A walking robot's depth camera, 90 x 25 x 25 mm, hangs on its own bracket in front of the pelvis and needs a cover against knocks and dust that lets it see and keeps it cool. Measured from the robot's middle, the hip axes' height and the pelvis's flat front face, the camera's front is centred 38.6 mm ahead and 11.8 mm down and looks 57° below level, with all lenses within 76 x 20 mm; the pelvis offers M2.5 threads, 5 mm deep, at x = ±55, 27 mm up, and x = ±54, 23.5 mm down. Two drums of 100 mm diameter stand at x = ±105 on the hip axes, and between x = ±50 a shell begins 29 mm up; 100 covers are needed a year, for indoor use.

At 100 a year a mould for such a small cover would hardly pay, so it is sintered from PA12 and painted. That also allows a hollow body with rounded outer edges and no draft.

The drums leave 110 mm at hip height, and the pod is 108 wide. Its lower front face is square to the camera's axis, and its inner side lies 1 mm in front of the camera. The window, 86 x 22 mm with round ends, shows all the lenses but is smaller than the camera's front, so the rim shields the camera's edges.

The wall is 2.5 mm thick and the back is open, since the pelvis closes it. Two slots in the top, each 11 mm wide and 25 long, let warm air out. Four ears, 2 mm thick, reach the threads at the corners, so the screws go in from the front and the camera stays in place when the pod comes off.

The model, in CadQuery:

```python
"""Camera pod. x is measured from the robot's middle, and z, also called h, up from the hip axes. The robot faces -y, and the pelvis's front face lies at y = -118."""

import math
import cadquery as cq


def sin(a):
    return math.sin(math.radians(a))


def cos(a):
    return math.cos(math.radians(a))


def polar(r, a, about=(0, 0)):
    return (about[0] + r * cos(a), about[1] + r * sin(a))


def both(points):
    """The places, and their mirror images across x = 0."""
    return [(s * p[0], *p[1:]) for p in points for s in (1, -1)]


CLEAR = {2.5: 2.9, 3: 3.4, 4: 4.5, 5: 5.5, 6: 6.6}
ROLL_OUT_Y = -77
PELVIS_Y = (-118, ROLL_OUT_Y + 2.5)
PELVIS_HOLES = [(55, 27), (54, -23.5)]
POD_X, POD_SIDE, POD_R, POD_WALL, POD_SLOT = 54, [(-152, 25.5), (-172, 15), (-172, -6), (-145, -23.5)], 6, 2.5, (86, 22)
POD_VENT_X, POD_VENT_Y, POD_VENT_WIDE = 32, (-151, -137), 11
POD_EAR_R = 3
POD_EAR_T = 2


def mirrored(half):
    """The corners of a symmetric outline from those of its right half, which run upward."""
    return [*half, *((-p[0], *p[1:]) for p in reversed(half))]


def belt(plane, a, r0, b, r1):
    """A closed outline like a belt round two discs."""
    way = math.degrees(math.atan2(b[1] - a[1], b[0] - a[0]))
    side = 90 + math.degrees(math.asin((r1 - r0) / math.dist(a, b)))
    return (
        plane.moveTo(*polar(r0, way - side, a))
        .lineTo(*polar(r1, way - side, b))
        .threePointArc(polar(r1, way, b), polar(r1, way + side, b))
        .lineTo(*polar(r0, way + side, a))
        .threePointArc(polar(r0, way + 180, a), polar(r0, way - side, a))
        .close()
    )


def grown(body, r):
    """The body grown by r all round, with rounded edges."""
    shells = body.solids().shell(r).val().Shells()
    outer = max(shells, key=lambda s: s.BoundingBox().DiagonalLength)
    return cq.Workplane(obj=cq.Solid.makeSolid(outer))


POD_TILT = math.degrees(math.atan2(POD_SIDE[3][0] - POD_SIDE[2][0], POD_SIDE[2][1] - POD_SIDE[3][1]))  # the camera looks so far down
POD_FACE = cq.Plane((0, *((a + b) / 2 for a, b in zip(*POD_SIDE[2:]))), (1, 0, 0), (0, -cos(POD_TILT), -sin(POD_TILT)))

back, top, low, x = PELVIS_Y[0], POD_SIDE[0][1], POD_SIDE[3][1], POD_X - POD_R

front = (
    cq.Workplane("XZ")
    .polyline(mirrored([(x - 9, low + POD_R - 1), (x, low + POD_R + 8), (x, top - POD_R - 7), (x - 8, top - POD_R + 1)]))
    .close()
    .extrude(200)
    .edges("|Y")
    .edges("<X or >X")
    .fillet(8)
)
core = (
    cq.Workplane("YZ")
    .polyline([*POD_SIDE, (back + 20, low), (back + 20, top)])
    .close()
    .offset2D(-POD_R, "intersection")
    .extrude(x, both=True)
    .intersect(front)
)

pod = grown(core, POD_R)
pelvis_face = cq.Plane.named("XZ", origin=(0, back, 0))
for u, h in both(PELVIS_HOLES):
    root = math.copysign(x - 3, u), math.copysign(top - 2 * POD_R, h)
    pod = pod.union(belt(cq.Workplane(pelvis_face), (u, h), POD_EAR_R, root, 2.5 * POD_EAR_R).extrude(POD_EAR_T))

pod = pod.cut(grown(core, POD_R - POD_WALL))
pod = pod.cut(cq.Workplane("XY").box(200, -back, 100).translate((0, back / 2, 0)))
pod = pod.cut(cq.Workplane(POD_FACE).workplane(offset=-POD_WALL - 6).slot2D(*POD_SLOT).extrude(POD_WALL + 7))

vents = (
    cq.Workplane("XY", origin=(0, 0, top - 2 * POD_R))
    .pushPoints(both([(POD_VENT_X, sum(POD_VENT_Y) / 2)]))
    .slot2D(POD_VENT_Y[1] - POD_VENT_Y[0] + POD_VENT_WIDE, POD_VENT_WIDE, 90)
    .extrude(2 * POD_R + 1)
)
holes = cq.Workplane(pelvis_face).pushPoints(both(PELVIS_HOLES)).circle(CLEAR[2.5] / 2).extrude(POD_EAR_T)

result = pod.cut(vents).cut(holes)
```
